A satellite antenna on a spraying drone needs a weatherproof cap that radio signals pass through. The antenna is 64 mm across and stands in the middle of a 100 mm round opening in the flat top of a white ASA cover, rising 25 mm above that surface; the cap closes the opening and stays on the cover when the crew lifts it off for each battery change. It meets sun, rain, hosing and drifting pesticide, carries no load but wind and handling, and 300 are needed a year.

Metal would blind the antenna, so the cap is plastic. ASA stands up to sunlight and cements well to a cover of the same material. For 300 a year I vacuum-form it over a raised tool and rout the brim; an injection mould would cost more than so simple a shape deserves.

Forming wants taper and soft corners. The wall narrows from 124 mm at the foot to 104 at the top, with a 14 mm radius at the crown, so the sheet releases from the tool and doesn't thin sharply at the edge. The finished wall is to be about 1.25 mm thick. Dome and brim have some 29,100 mm² of surface, nearly twice the 15,000 mm² of the flat 138 mm disc they are stretched from, so I start with 2.5 mm sheet, which thins to about 1.3 mm on average.

A flat brim, 138 mm across, lies outside the 100 mm opening and takes the cement all round, so there are no screw holes to leak. The dome is 54 mm high, which leaves 28 mm above the antenna.

CAD program (build123d, mm):

```python
"""Dome."""

from build123d import *

SHELL_WALL = 1.25
DOME_D = 124
DOME_TOP_D = 104
DOME_BRIM = 138
DOME_H = 54


def rounded(corners):
    """A face from (x, y) or (x, y, radius) corners."""
    face = Face(Wire.make_polygon([c[:2] for c in corners]))
    for x, y, radius in (c for c in corners if len(c) > 2):
        face = face.fillet_2d(radius, [face.vertices().sort_by_distance((x, y, 0))[0]])
    return face if face.normal_at().Z > 0 else -face


def revolved(corners):
    """A solid of revolution about z from (radius, z) corners."""
    with BuildPart(mode=Mode.PRIVATE) as part:
        with BuildSketch(Plane.XZ):
            add(rounded(corners))
        revolve(axis=Axis.Z)
    return part.part


def dome_profile(wall=0):
    return [(DOME_D / 2 - wall, SHELL_WALL - wall, 3 + wall), (DOME_TOP_D / 2 - wall, DOME_H - wall, 14 - wall), (0, DOME_H - wall)]


with BuildPart() as dome:
    add(revolved([(DOME_BRIM / 2, 0), (DOME_BRIM / 2, SHELL_WALL), *dome_profile(), *dome_profile(SHELL_WALL)[::-1]]))

result = dome.part
```
